This plate closes the underside of a pool-cleaning robot, carries the foot of its suction duct and lets the body drain. Heights are from the floor, x and y from the robot's middle, y forward.

- Fixed to four chassis bosses: faces at z 84, x ±131, y ±87, each with a 3.25 mm pilot hole opening downward, for a 3.9 mm thread-forming screw.
- The duct's foot, 235 by 31 mm outside and 232 by 27 mm inside, stands level at z 15.5, y 72.5; from there the duct leans 11° forward.
- A soft lip hangs below on five barbed pegs (3.4 mm stem, made for a 2.5 mm wall) at x 0, ±57, ±114, y −62.
- The motor block lies above y ±56, underside at z 19.5, hollowed between ribs at x 0, ±50, ±100. Screw heads 7.4 mm across reach down to 16.3 along its edges, at x 0, ±60, ±120, y ±51.5 and at x ±143.3, y ±25.
- Side drives stand at x ±148; rollers of 48 mm radius turn about y ±155, z 47.
- At least 10 mm clear of the floor.
- Set down on an edge, it bears the robot's 64 N.
- Pool water; 30,000 a year.

The bosses hang 70 mm above the plate, so it needs tall posts, a seat and many holes in one piece. At 30,000 a year that is an injection moulding, in ABS.

The floor is 2.5 mm thick, as the pegs ask, with its underside at 13 mm. A low rim stiffens it but stops over y ±58, where it would meet the motor block's screws. Five ribs end 0.5 mm under the block: on an edge the plate bends that far, then leans on it.

The posts are hollow from below. A screw goes up inside and clamps only the 2.5 mm at the top, so a 13 mm screw does. They widen downward, for draft.

A frame 3 mm high holds the duct's foot with 0.2 mm of room, and the mouth flares at 25° toward the floor. Five slots of 34 by 8 mm behind the lip drain the body.

Unbroken, the frame's rear wall would pass the motor block's screw heads at x 0 and ±60 by only 0.1 mm, and the plate can shift 0.2 mm on its own screws. So that wall has a notch 10 mm wide, over its full 3 mm height, at each of the three heads, which leaves them nearly 2 mm from the duct's foot.

The model, in build123d:

```python
"""Base plate. The underside, with the suction mouth and the slots that it drains through."""

import math
from build123d import *

WALL = 2.5
DRAFT = 1.0  # walls
RIB_DRAFT = 0.6  # ribs, bosses and bores
CLEAR = 4.3
PEG_HOLE = 3.6
SIDE_X = 148
BASE_Z, BASE_HALF_Y, BASE_POST, BASE_POST_TOP = 13, 108, (131, 87), 84
BLADE_Y, BLADE_PEGS = -68, (-114, -57, 0, 57, 114)
INLET_Y, INLET_HALF, INLET_GAP, FEED_Y, FEED_HALF, FEED_GAP, DUCT_WALL, DUCT_STEP = 72, 115, 24, 107.5, 92, 17, 1.7, 1.4
SHELF_Z = 195
SUB = Mode.SUBTRACT


def figure(*points):
    """A closed sketch. (x, y) is a corner, (x, y, r) a rounded one, [x, y] a point that an arc passes through."""
    edges, count = [], len(points)
    for k, a in enumerate(points):
        if isinstance(a, list):
            continue
        b, c = points[(k + 1) % count], points[(k + 2) % count]
        edges.append(Edge.make_three_point_arc(a[:2], tuple(b), c[:2]) if isinstance(b, list) else Edge.make_line(a[:2], b[:2]))
    face = Face(Wire(edges))
    for x, y, r in (p for p in points if len(p) == 3):
        face = face.fillet_2d(r, [min(face.vertices(), key=lambda v: math.hypot(v.X - x, v.Y - y))])
    return face if face.normal_at().Z > 0 else -face


def disc(d, x=0, y=0):
    return Face(Wire.make_circle(d / 2, Plane((x, y, 0))))


def oblong(x0, x1, y0, y1, r=0):
    return figure(*((x, y, r) if r else (x, y) for x, y in ((x0, y0), (x1, y0), (x1, y1), (x0, y1))))


def slab(sketch, z0, z1, draft=0.0, on=Plane.XY):
    """The sketch drawn out from z0 to z1 along the plane's normal; a positive draft narrows it toward z1."""
    solid = Solid.extrude(Pos(0, 0, z0) * sketch, (0, 0, z1 - z0))
    if draft:
        walls = [f for f in solid.faces() if abs(f.normal_at().Z) < 0.5]
        solid = solid.draft(walls, Plane((0, 0, z0), z_dir=(0, 0, z1 - z0)), draft)
    return on.location * solid


def blend(*levels, on=Plane.XY):
    """A straight loft through (height, sketch) levels."""
    return on.location * Solid.make_loft([Pos(0, 0, z) * sketch.outer_wire() for z, sketch in levels], ruled=True)


def cuboid(x0, x1, y0, y1, z0, z1):
    return slab(oblong(min(x0, x1), max(x0, x1), min(y0, y1), max(y0, y1)), z0, z1)


def pad(sketch, z0, z1, draft=0.0, on=Plane.XY):
    add(slab(sketch, z0, z1, draft, on))


def pocket(sketch, z0, z1, draft=0.0, on=Plane.XY):
    add(slab(sketch, z0, z1, draft, on), mode=SUB)


def posts(d, places, z0, z1, draft=RIB_DRAFT, on=Plane.XY):
    add([slab(disc(d, *p), z0, z1, draft, on) for p in places])


def holes(d, places, z0, z1, draft=0.0, on=Plane.XY):
    add([slab(disc(d, *p), z0, z1, draft, on) for p in places], mode=SUB)


def quartered(x, y):
    return [(x, y), (-x, y), (-x, -y), (x, -y)]


DUCT_LEAN = math.degrees(math.atan2(FEED_Y - INLET_Y, SHELF_Z - BASE_Z))
DUCT_PLACE = Pos(0, INLET_Y, BASE_Z) * Rot(-DUCT_LEAN, 0, 0)
DUCT_LONG = math.hypot(FEED_Y - INLET_Y, SHELF_Z - BASE_Z)


def duct_form(grow):
    """Along the duct's own axis: it narrows upward from the inlet."""
    def level(z):
        t = z / DUCT_LONG
        x, y = INLET_HALF + (FEED_HALF - INLET_HALF) * t + grow, (INLET_GAP + (FEED_GAP - INLET_GAP) * t) / 2 + grow
        return z, oblong(-x, x, -y, y, 4 + grow)
    return blend(level(-8), level(DUCT_LONG + 8))


def duct_hole(z0, z1, grow):
    """An upright slot that the leaning duct just passes between two heights."""
    box = ((DUCT_PLACE * duct_form(grow)) & cuboid(-200, 200, 0, 200, z0, z1)).bounding_box()
    return oblong(box.min.X, box.max.X, box.min.Y, box.max.Y, 3.5 + grow)


BASE_VENTS = [(x, -90) for x in (-90, -45, 0, 45, 90)]

top = BASE_Z + WALL
with BuildPart() as base:
    pad(oblong(0.6 - SIDE_X, SIDE_X - 0.6, -BASE_HALF_Y, BASE_HALF_Y, 6), top + 3.5, BASE_Z, 3)
    pocket(oblong(2.8 - SIDE_X, SIDE_X - 2.8, 2.2 - BASE_HALF_Y, BASE_HALF_Y - 2.2, 3.8), top + 3.5, top, 3)
    pocket(oblong(-150, 150, -58, 58), top, top + 4)  # room for the motor block's screws
    seat = duct_hole(top, top + 3, DUCT_WALL + DUCT_STEP + 0.2)
    add(slab(duct_hole(top, top + 3, DUCT_WALL + DUCT_STEP + 1.8), top - 1, top + 3, DRAFT) - slab(seat, top, top + 4))
    add([slab(oblong(x - 5, x + 5, 54, 58), top, top + 4, -DRAFT) for x in (-60, 0, 60)], mode=SUB)  # notches in its rear wall for the motor block's screw heads
    pocket(duct_hole(top - 0.1, top, DUCT_STEP), top, BASE_Z, -25)
    posts(12.6, quartered(*BASE_POST), BASE_POST_TOP, BASE_Z + 1, -RIB_DRAFT)
    holes(8.4, quartered(*BASE_POST), BASE_POST_TOP - WALL, BASE_Z - 1, -RIB_DRAFT)
    holes(CLEAR, quartered(*BASE_POST), BASE_POST_TOP - WALL, BASE_POST_TOP)
    holes(PEG_HOLE, [(x, BLADE_Y + 6) for x in BLADE_PEGS], BASE_Z - 1, top + 1)
    add([slab(oblong(x - 17, x + 17, y - 4, y + 4, 3.9), BASE_Z - 1, top + 1) for x, y in BASE_VENTS], mode=SUB)
    add([slab(oblong(x - 1, x + 1, -44, 44), top - 1, top + 3.5, DRAFT) for x in (-100, -50, 0, 50, 100)])  # ribs under the motor block

result = base.part
```
